This part is the core of a small steering servo, clamped between two covers. Sizes in mm; z from the servo's underside, x from the body's centre.

- Body 35.6 x 15; covers meet it at z 2.2 and 17. The upper cover is 33.4 x 13.2 inside, less a screw boss in each corner that reaches 1.7 in from the screw's axis, with two 1.2 wide keys at x 5.975 that reach in to y ±5.8.
- Output at x -6: bearing 8 x 3, underside z 14.7; below it a sensor with a 4.8 collar, on a board at z 8.65.
- Gear pins: 1.5 diameter at x 2.225, its foot at z 15, in a brass seat 2.5 across from z 16 to 18; 1 diameter at x 9.725, its foot at z 19.8. Their gears stand at z 18 and 21. The lower wheel is 12.34 across; the upper gear is hollow, 6.4 across, from z 19.3 to 21.1.
- Motor 10 (along x) x 12 x 15, glued in at x 9.475, face z 17, with a 4 mm boss and a 3.22 pinion up to z 19.05.
- A 1.8 thick fin on the output, reaching 6.3 from its axis, underside z 18.45, must stop 95° either side of the lead end, under 82 N.
- Four 1.4 screws pass through at (±16.3, ±6); two more hold the board at x -12.4 and 0.4.
- Lead grommet in the output end: neck 6.4 x 3.7 when free, squeezed to 3.2 high from z 2.2.
- 100,000 a year.

One moulding has to place every axis, so the deck carries all the lower seats and is cored from below. Glass-filled nylon is stiff enough for walls of about 1 mm.

The awkward spot is the 1 mm pin, which stands almost over the motor. A bridge 5.9 mm across spans the pinion with a 1 mm roof and carries a boss up to z 21. It fits inside the hollow gear with 0.25 mm to spare, and is cut open on the side where the lower wheel enters. That wheel runs in a well sunk 0.4 mm into the deck.

The motor's boss centres in a 4.02 mm bore, while a cross wall and two ribs steady its flats. The bearing pocket is 0.5% tight, and a 4.86 mm pilot below it centres the sensor's collar.

The deck rises 1.2 mm into the upper cover, close at the sides but 0.2 mm clear at the ends; keyways set the length. Two blocks on the deck, up to z 20.25, meet the fin face to face.

CAD program (build123d, mm):

```python
"""Middle case."""

from collections import namedtuple
from math import radians, tan
from build123d import *

case_l = 35.6
case_w = 15
floor_seam_z, seam_z, seam_break = 2.2, 17, 0.1
corner_r, edge_r, draft_angle = 0.9, 0.2, 0.5
wall, rib_t, inside_r, room_corner_r, shut_off = 1, 0.8, 0.25, 0.5, 3
lead_in = 0.3
small_lead_in = 0.2
edge_break = 0.1
room_l = 33.4
room_w = 13.2
register_play = 0.03
register_end_gap = 0.2
key_w = 1.2
key_y = 5.8
key_play = 0.02
screw_x = 16.3
screw_y = 6
screw_hole_d = 1.6
screw_boss_d = 3.4
pilot_d = 1.2
board_pilot_l = 5.6
Gear = namedtuple("Gear", "module teeth shift tip_d root_d backlash")
motor_pinion, first_wheel = Gear(0.25, 10, 0.45, 3.22, 1.96, 0), Gear(0.25, 48, -0.45, 12.34, 11.08, 0.075)
first_pinion, second_wheel = Gear(0.25, 12, 0.4, 3.72, 2.44, 0), Gear(0.25, 48, -0.4, 12.34, 11.08, 0.075)
third_pinion, output_wheel = Gear(0.35, 12, 0.35, 5.2, 3.5, 0), Gear(0.35, 35, -0.35, 12.6, 11, 0.065)


def pitch_r(gear):
    return gear.module * gear.teeth / 2


def tip_r(gear):
    return gear.tip_d / 2


output_x, travel, overtravel = -6, 90, 5
centre_x = output_x + pitch_r(output_wheel) + pitch_r(third_pinion)
outer_x = centre_x + pitch_r(first_pinion) + pitch_r(second_wheel)
motor_x = centre_x + pitch_r(first_wheel) + pitch_r(motor_pinion)
deck_z = 18.2
well_z = 17.8
well_gap = 0.3
well_mouth = 4
first_z = 18
second_z = 21
Pin = namedtuple("Pin", "d length z hub_d seat_d boss_d")
centre_pin, outer_pin = Pin(1.5, 13.8, 15, 2.4, 2.5, 4.6), Pin(1, 7.8, 19.8, 2, 2, 3.8)
pin_room = 0.3
seat_h = 2
press_strain = 0.01  # the seats and the outer pin are 1% tight in the nylon, and shut in at both ends
bridge_d, bridge_boss_d, bridge_roof_z = 5.9, 3.2, 19.3
output_wheel_z = 24
fin_t = 1.8
stop_r = 4.5
stop_z = 20.25
Bearing = namedtuple("Bearing", "name bore inner_ring outer_ring outside width balls")
lower_bearing, lower_bearing_z = Bearing("693", 3, 4.3, 6.7, 8, 3, 7), 14.7
pocket_strain = 0.005
boss_z = 13.2
lower_boss_d = 10.4
motor_d = 12
motor_flats = 10
motor_z = 17
motor_play = 0.02
glue_gap = 0.1
motor_boss_d = 4
cradle_z = 6
cradle_rib_pitch = 5
pot_gap = 0.15
pot_float = 0.03
pot_h = 3.6
pot_z = boss_z - pot_gap
pot_collar_d = 4.8
pot_foot_h = 0.8
board_z = pot_z - pot_h - pot_foot_h
board_screw_x = 6.4
board_boss_d = 2.9
lead_z = 3.8
grommet_neck_w = 6.4
slope = tan(radians(draft_angle))
bay_l, bay_w = case_l - 2 * wall, case_w - 2 * wall
key_x = (centre_x + outer_x) / 2
well_r = tip_r(first_wheel) + well_gap
deck_seat_z = first_z - seat_h
stop_angle = travel + overtravel
grommet_neck_h = 2 * (lead_z - floor_seam_z)
screw_places = [(i * screw_x, j * screw_y) for i in (-1, 1) for j in (-1, 1)]
board_screw_places = [(output_x + i * board_screw_x, 0) for i in (-1, 1)]
UP = (Align.CENTER, Align.CENTER, Align.MIN)


def level(z):
    return Plane.XY.offset(z)


def upright(x):
    return Axis((x, 0, 0), (0, 0, 1))


def half_section(x, *corners):
    """Half the section of a round feature that stands at x on the centre plane, from (radius, height) pairs."""
    with BuildSketch(Plane.XZ, mode=Mode.PRIVATE) as profile:
        Polygon((x, corners[0][1]), *[(x + r, z) for r, z in corners], (x, corners[-1][1]), align=None)
    return profile.sketch


def drafted(outline, height):
    """A level outline drawn up or down, its sides leaning in by the draft."""
    with BuildPart(mode=Mode.PRIVATE) as prism:
        extrude(outline, amount=abs(height), dir=(0, 0, height))
        draft(prism.faces().sort_by(Axis.Z)[1:-1], Plane(outline.bounding_box().center(), z_dir=(0, 0, height)), draft_angle)
    return prism.part


def room_outline(length, width, z, inset=0.0, corner=room_corner_r):
    """The inside of a case part at height z: a rectangle less the four screw bosses."""
    reach = screw_boss_d / 2 + inset
    with BuildSketch(level(z), mode=Mode.PRIVATE) as outline:
        Rectangle(length - 2 * inset, width - 2 * inset)
        with GridLocations(2 * (screw_x + reach), 2 * (screw_y + reach), 2, 2):
            RectangleRounded(4 * reach, 4 * reach, reach - edge_r, mode=Mode.SUBTRACT)
        on_wall = lambda v: min(length / 2 - abs(v.X), width / 2 - abs(v.Y)) < inset + 1e-3
        fillet(outline.vertices().filter_by(on_wall), corner)
    return outline.sketch


def pilot_hole(depth):
    """The core hole in which a screw forms its thread, with its lead-in."""
    r = pilot_d / 2
    with BuildPart(mode=Mode.PRIVATE) as hole:
        revolve(half_section(0, (screw_hole_d / 2, 0), (r, lead_in), (r - slope * depth / 2, depth)), Axis.Z)
    return hole.part


def key_block(play, top):
    """A key, or with play its keyway, from the seam up; it has its size at the seam."""
    grown = play + slope * (top - seam_z)
    with BuildSketch(level(top), mode=Mode.PRIVATE) as plan:
        with Locations((key_x, key_y + wall)):
            Rectangle(key_w + 2 * grown, 2 * (wall + grown))
    return drafted(plan.sketch, seam_z - top)


def motor_bay():
    """The room under the deck, less its walls, ribs and bosses."""
    top, step = motor_z, seam_z - wall
    near, far = motor_x - motor_flats / 2 - glue_gap, motor_x + motor_flats / 2 + glue_gap
    with BuildPart(mode=Mode.PRIVATE) as bay:
        for outline, height in ((room_outline(bay_l, bay_w, floor_seam_z), step - floor_seam_z), (room_outline(room_l, room_w, step, wall), top - step)):
            add(drafted(outline, height))
            fillet(bay.edges().group_by(Axis.Z)[-1], inside_r)
        with BuildSketch(level(top)):
            with Locations((motor_x, 0)):
                Circle(motor_d / 2 + glue_gap)
                Rectangle(far - near, case_w, mode=Mode.INTERSECT)
        extrude(amount=step - top)
        # A cross wall and two ribs hold the motor by its flats; the wires pass under the wall
        lean = slope * (top - cradle_z)
        with BuildSketch(Plane.XZ):
            Polygon((near - lean - rib_t, cradle_z), (near - lean - lead_in, cradle_z), (near - lean, cradle_z + 2 * lead_in), (near, top), (near - 2 * lean - rib_t, top), align=None)
        extrude(amount=case_w, both=True, mode=Mode.SUBTRACT)
        with BuildSketch(level(cradle_z)):
            with Locations(*[(far + lean, j * cradle_rib_pitch / 2) for j in (-1, 1)]):
                Rectangle(case_l / 2 - far, rib_t, align=(Align.MIN, Align.CENTER))
        extrude(amount=top - cradle_z, taper=-draft_angle, mode=Mode.SUBTRACT)
        # Bosses for the lower bearing, the centre seat and the board's screws, tied by ribs
        bosses = [(output_x, lower_boss_d, boss_z), (centre_x, centre_pin.seat_d + 2 * rib_t, centre_pin.z - rib_t)]
        for x, d, z in bosses + [(x, board_boss_d, board_z) for x, _ in board_screw_places]:
            revolve(half_section(x, (d / 2, z), (d / 2 + slope * (top - z), top)), upright(x), mode=Mode.SUBTRACT)
        with Locations((output_x, 0, boss_z + lead_in)):
            Box(2 * board_screw_x, rib_t, top - boss_z, align=UP, mode=Mode.SUBTRACT)
            Box(rib_t, case_w, top - boss_z, align=UP, mode=Mode.SUBTRACT)
        # The wall goes round the keyways
        with Locations(*[(key_x - wall, j * key_y, step) for j in (-1, 1)]):
            Box(key_w + wall, 2 * rib_t, top - step, align=UP, mode=Mode.SUBTRACT)
    return bay.part


def lead_notch():
    """The opening for the grommet in the end wall."""
    with BuildPart(mode=Mode.PRIVATE) as notch:
        with BuildSketch(level(floor_seam_z)):
            with Locations((-(case_l - wall) / 2, 0)):
                Rectangle(4 * wall, grommet_neck_w)
        extrude(amount=grommet_neck_h, taper=shut_off)
    return notch.part


def pinion_room():
    """The motor's pilot bore, and the room for its pinion under the bridge."""
    r, lean = (motor_boss_d + motor_play) / 2, (bridge_roof_z - well_z) * tan(radians(shut_off))
    with BuildPart(mode=Mode.PRIVATE) as room:
        revolve(half_section(motor_x, (r + small_lead_in, motor_z), (r, motor_z + small_lead_in), (r, well_z), (r - lean, bridge_roof_z)), upright(motor_x))
    return room.part


def screw_way():
    """A case screw's hole through the middle case."""
    height = seam_z - floor_seam_z
    with BuildPart(mode=Mode.PRIVATE) as hole:
        Cone(screw_hole_d / 2 + slope * height, screw_hole_d / 2, height, align=UP)
    return hole.part


def stop():
    """The block on the back of the deck that the output gear's fin meets."""
    face = fin_t / 2 - slope * (output_wheel_z - deck_z)
    with BuildSketch(level(deck_z), mode=Mode.PRIVATE) as plan:
        with Locations(Pos(output_x, 0) * Rot(0, 0, 180 - stop_angle) * Pos(stop_r, -face)):
            Rectangle(stop_r, centre_x - output_x - well_mouth / 2, align=(Align.MIN, Align.MAX))
        Rectangle(room_l, room_w - 2 * (register_play + lead_in + edge_break / 2), mode=Mode.INTERSECT)
    return drafted(plan.sketch, stop_z - deck_z)


def well():
    """The room of the first wheel, sunk into the deck and open upward."""
    with BuildPart(mode=Mode.PRIVATE) as room:
        with BuildSketch(level(well_z)):
            with Locations((centre_x, 0)):
                Circle(well_r)
                Rectangle(well_mouth, case_w)
        extrude(amount=second_z - well_z)
    return room.part


with BuildPart() as case:
    with BuildSketch(level(floor_seam_z)):
        RectangleRounded(case_l, case_w, corner_r)
    extrude(amount=seam_z - floor_seam_z, taper=draft_angle)
    chamfer(case.edges().group_by(Axis.Z)[-1], seam_break)
    # The deck stands up into the top cover and sets it in place
    add(drafted(room_outline(room_l, room_w + 2 * (register_end_gap - register_play), seam_z, register_end_gap, lead_in + edge_break / 2), deck_z - seam_z))
    chamfer(case.edges().group_by(Axis.Z)[-1], lead_in)
    keyway = Pos(0, -edge_break) * key_block(key_play, deck_z)
    add([keyway, keyway.mirror(Plane.XZ)], mode=Mode.SUBTRACT)
    add([stop(), stop().mirror(Plane.XZ)])
    # Bridge for the outer pin, open toward the first wheel
    for d, top in ((bridge_d, bridge_roof_z + wall), (bridge_boss_d, second_z)):
        revolve(half_section(outer_x, (d / 2, deck_z), (d / 2 - slope * (top - deck_z), top)), upright(outer_x))
    add(well(), mode=Mode.SUBTRACT)
    add([motor_bay(), lead_notch(), pinion_room()], mode=Mode.SUBTRACT)
    # Lower bearing pocket over the potentiometer's pilot, the seat's pocket and the outer pin's hole
    r, pilot = lower_bearing.outside * (1 - pocket_strain) / 2, pot_collar_d / 2 + pot_float
    revolve(half_section(output_x, (pilot + lead_in, boss_z), (pilot, boss_z + lead_in), (pilot, lower_bearing_z), (r, lower_bearing_z),
                         (r, deck_z - lead_in), (r + lead_in, deck_z)), upright(output_x), mode=Mode.SUBTRACT)
    r, clear = centre_pin.seat_d * (1 - press_strain) / 2, (centre_pin.d + pin_room) / 2
    revolve(half_section(centre_x, (clear, centre_pin.z), (clear, deck_seat_z), (r, deck_seat_z), (r, well_z - lead_in), (r + lead_in, well_z)), upright(centre_x), mode=Mode.SUBTRACT)
    r = outer_pin.d * (1 - press_strain) / 2
    revolve(half_section(outer_x, (r, outer_pin.z), (r, second_z - edge_break), (r + edge_break, second_z)), upright(outer_x), mode=Mode.SUBTRACT)
    with Locations(*[(x, y, floor_seam_z) for x, y in screw_places]):
        add(screw_way(), mode=Mode.SUBTRACT)
    with Locations(*[(x, y, board_z) for x, y in board_screw_places]):
        add(pilot_hole(board_pilot_l), mode=Mode.SUBTRACT)

result = case.part
```
